When a user turns down an air regulator, the excess outlet air escapes through a small hole in the diaphragm's hub. We need the soft seal that closes this hole the rest of the time.

It sits in a round pocket in the hub's underside, 6.5 mm across and 2.8 mm deep, and must stay there by itself. A 2 mm vent leaves from the centre of the pocket's floor. The flat tip of the valve stem, 4.8 mm across, comes up from below. When it closes the vent, the tip stands 1.3 mm from the pocket's floor; to relieve, the hub lifts up to 1 mm off it.

The diaphragm also drives the stem through this seal, with up to 56 N. Pressure is at most 10 bar, the air is oily, and temperatures run from 0 to 80 °C. Allow for 8,000 a year.

The seal is a flat ring of nitrile rubber, which takes the oil, cut from 1.5 mm sheet on a steel-rule die.

Thickness sets the sealing. Squeezed into its pocket, the 1.5 mm pad swells to about 1.6 mm. The stem's tip stops 1.3 mm from the pocket's floor, so it presses about 0.3 mm into the rubber. The squeeze also closes the hole to about 1.7 mm, and the tip covers a band (4.8 − 1.7)/2 = 1.55 mm wide round it. At 56 N that band carries 56/15.8 mm² = 3.5 MPa, with the pocket's floor backing it.

The outside is 6.8 mm in a 6.5 mm pocket. The 0.3 mm of squeeze holds the pad when the stem leaves it, with no glue that could run into the vent.

The hole is cut at 2 mm, the same as the vent, but at 1.7 mm in the pocket it leaves only (1.7/2)² = 72% of the vent's area. The excess air still escapes, but more slowly. To free the whole vent, cut the hole at 2.3 mm, which closes to about 2 mm. Either hole is wider than the sheet is thick, which lets the die punch it cleanly.

The part in build123d (millimetres):

```python
"""Relief pad."""

from build123d import *

RUBBER = 1.5
UP = (0, 0, 1)


def facing(at, way):
    """A plane that looks along a way; its x is the program's x, or level and toward y where the way has a share of x."""
    return Plane(at, x_dir=(-way[1] / way[0], 1, 0) if way[0] else (1, 0, 0), z_dir=way)


def turned(profile, mode=Mode.ADD, at=(0, 0, 0), way=UP):
    """Revolves a profile of (radius, height)."""
    axis = facing(at, way)
    with BuildSketch(Plane(at, x_dir=axis.x_dir, z_dir=-axis.y_dir)) as section:
        Polygon(*profile, align=None)
    return revolve(section.sketch, Axis(at, way), mode=mode)


def ring(r0, r1, z0, z1, mode=Mode.ADD):
    return turned([(r0, z0), (r1, z0), (r1, z1), (r0, z1)], mode)


outer = 6.8
inner = 2
length = RUBBER

with BuildPart() as tube:
    ring(inner / 2, outer / 2, 0, length)

result = tube.part
```
